Each side of a truck's mast has a lift cylinder that stands behind the mast rail and pushes down with up to 47 kN. Design the base it stands on.

For the right side, x runs outward from the truck's centre and y forward from the carriage's cross wall.
- Cylinder: 70 mm diameter at (300, 45), with an M12 thread 24 mm deep in its end.
- Mast rail: back face at y 105, from x 315 to 375.
- An upright rib 20 mm thick, centred at x 353, will stand on the base and lead the thrust into the rail.
- A bolting block stands on the base against the wall, x 130 to 230.
- A sensor stands at (100, 55) on two M6 screws, 76 mm apart in y. Its foot is 30 mm wide.
- The reach cylinder's lugs and pin stand between the two sides' bases and reach up to 63.5 mm from the truck's centre. The mast, with its bases, is lowered past them.

The left side is the mirror image, with another sensor on the same screw positions; its foot is 24 mm wide. 300 a year.

The base is a short beam between the block's edge at x 230 and the rib at x 353, with the cylinder at x 300. The moment is 47 kN × 53 × 70/123 = 1.4 kN m. Plate of 25 mm, 105 mm wide less the screw hole, sees about 150 MPa, which S355 carries with a factor above two.

In y it fills the space from the wall to the rail, so it can be welded to the rail's back. In x it runs from 69.5, which passes the reach cylinder's pin with 6 mm to spare and gives the sensor's foot full support, to the rail's outer face at 375.

A 13.5 mm hole takes the M12 screw from below, and two M6 threads hold the sensor. All holes go right through, so the left side uses the same plate turned over. It is laser-cut, then drilled and tapped, with no machined face.

The model, in OpenSCAD:

```openscad
// Mast foot, right side. The wall's face, the brief's y = 0, lies at y = 1270 here; the underside is at z = 0.

$fn = 96;

CLEAR_12 = 13.5;  // ISO 273 medium
PLATE_T = 25;
CHANNEL_W = 150;
EARS = [[-38, 0], [38, 0]];
SLED_WALL_Y = 1270;
RAM_EYE_W = 64;
CLEVIS_T = 25;
OUTER_X = 375;
OUTER_Y = 1450;
OUTER_BACK = OUTER_Y - CHANNEL_W / 2;
LIFT_X = 300;
LIFT_Y = 1315;
HEIGHT_SENSOR_AT = [-100, 1325];

module patch(x, y) {
    translate([x[0], y[0]])
        square([x[1] - x[0], y[1] - y[0]]);
}

module discs(points, d) {
    for (p = points)
        translate(p)
            circle(d = d);
}

RAM_GRIP = RAM_EYE_W + 1 + 2 * CLEVIS_T;

linear_extrude(height = PLATE_T)
    difference() {
        patch([RAM_GRIP / 2 + 12, OUTER_X], [SLED_WALL_Y, OUTER_BACK]);
        discs([[LIFT_X, LIFT_Y]], CLEAR_12);
        discs([for (e = EARS) [-HEIGHT_SENSOR_AT[0], HEIGHT_SENSOR_AT[1] + e[0]]], 6);
    }
```
